The forward lifting propeller of a swimming robot turns at 3,000 rpm in a vertical tube of 75.5 mm bore, in gritty water. It must push 25 N in either direction from 0.45 N m, and its blades form a right-hand helix. It seats on a flat motor face 42 mm in diameter, from which a shaft head 7.5 mm across rises 4 mm on the axis. Two M3 threads lie 6.8 mm either side of the axis. Four 4.5 mm holes in that face, at 15.5 mm radius and 45 degrees to the threads, pump water through the motor and must stay open to the outside. The tube ends 36 mm beyond the face. We make 100 robots a year with one each.

Twisted blades on a hollow hub would need a costly mould, and 100 a year don't pay for it, so the propeller is printed in PA12 powder. That also stands grit and knocks.

Three blades reach 72 mm in diameter, which leaves 1.75 mm to the tube. They have 80 mm of pitch and thin from just under 4 mm at the hub to 1.6 mm at the tip, measured along the axis. Each carries only about 8 N.

The hub is 30 mm long and tapers from the motor's 42 mm to 27 mm. It is hollow, 20 mm across, down to a 7 mm floor, which gives the two screws their seat. A 7.8 mm recess centres it on the shaft head. Four channels 2.5 mm deep in the underside lead the motor's flushing holes out to the rim.

The model, in CadQuery:

```python
"""Fore propeller."""

import cadquery as cq

MOTOR_D = 42
SHAFT_TO = 60
SHAFT_HEAD_D = 7.5
BELL_END = 56
FLUSH_D, FLUSH_R, FLUSH_H, FLUSH_ANGLES = 4.5, 15.5, 2.5, (45, 135, 225, 315)  # holes in the bell's floor and ways in the hub pump water through the motor, and drain it
HUB_END_D = 27
HUB_BORE = 20
HUB_FLOOR = 7
HUB_SCREW_R = 6.8
BLADES = 3
TUNNEL_HUB_L, TUNNEL_PITCH, TUNNEL_STEP, TUNNEL_RADII = 30, 80, 14, [20, 31.5, 35.3, 36, 36, 35.3, 32.5, 23]
SIDES = (-1, 1)
CLEARANCE = {2: 2.4, 2.5: 2.9, 3: 3.4, 4: 4.5, 5: 5.5}


def disc(d, z0, z1, at=(0, 0)):
    return cq.Workplane("XY", origin=(*at, z0)).circle(d / 2).extrude(z1 - z0)


length = TUNNEL_HUB_L
pitch = TUNNEL_PITCH
step = TUNNEL_STEP
radii = TUNNEL_RADII
hand = 1

sections = []
for k, radius in enumerate(radii):
    z, fat = length - 3.5 - pitch * k * step / 360, 0.65 if k in (0, len(radii) - 1) else 1
    root, tip = 2.2 * fat, 0.8 * fat
    section = (
        cq.Workplane("XZ")
        .polyline([(HUB_BORE / 2 + 1, z - root), (radius, z - tip), (radius, z + tip), (HUB_BORE / 2 + 1, z + root)])
        .close()
        .rotate((0, 0, 0), (0, 0, 1), -hand * k * step)
    )
    sections.append(section.val())
blade = cq.Workplane(obj=cq.Solid.makeLoft(sections))

screw = cq.Workplane(obj=cq.Solid.makeCone(MOTOR_D / 2, HUB_END_D / 2, length))
for k in range(BLADES):
    screw = screw.union(blade.rotate((0, 0, 0), (0, 0, 1), k * 360 / BLADES))
screw = screw.cut(disc(HUB_BORE, HUB_FLOOR, length))
screw = screw.cut(disc(SHAFT_HEAD_D + 0.3, 0, SHAFT_TO - BELL_END + 0.5))

flush = (
    cq.Workplane("XY")
    .polarArray(FLUSH_R + FLUSH_D, FLUSH_ANGLES[0], 360, len(FLUSH_ANGLES))
    .slot2D(3 * FLUSH_D, FLUSH_D)
    .extrude(FLUSH_H)
)
screw = screw.cut(flush)
for side in SIDES:
    screw = screw.cut(disc(CLEARANCE[3], 0, HUB_FLOOR, at=(side * HUB_SCREW_R, 0)))

result = screw
```
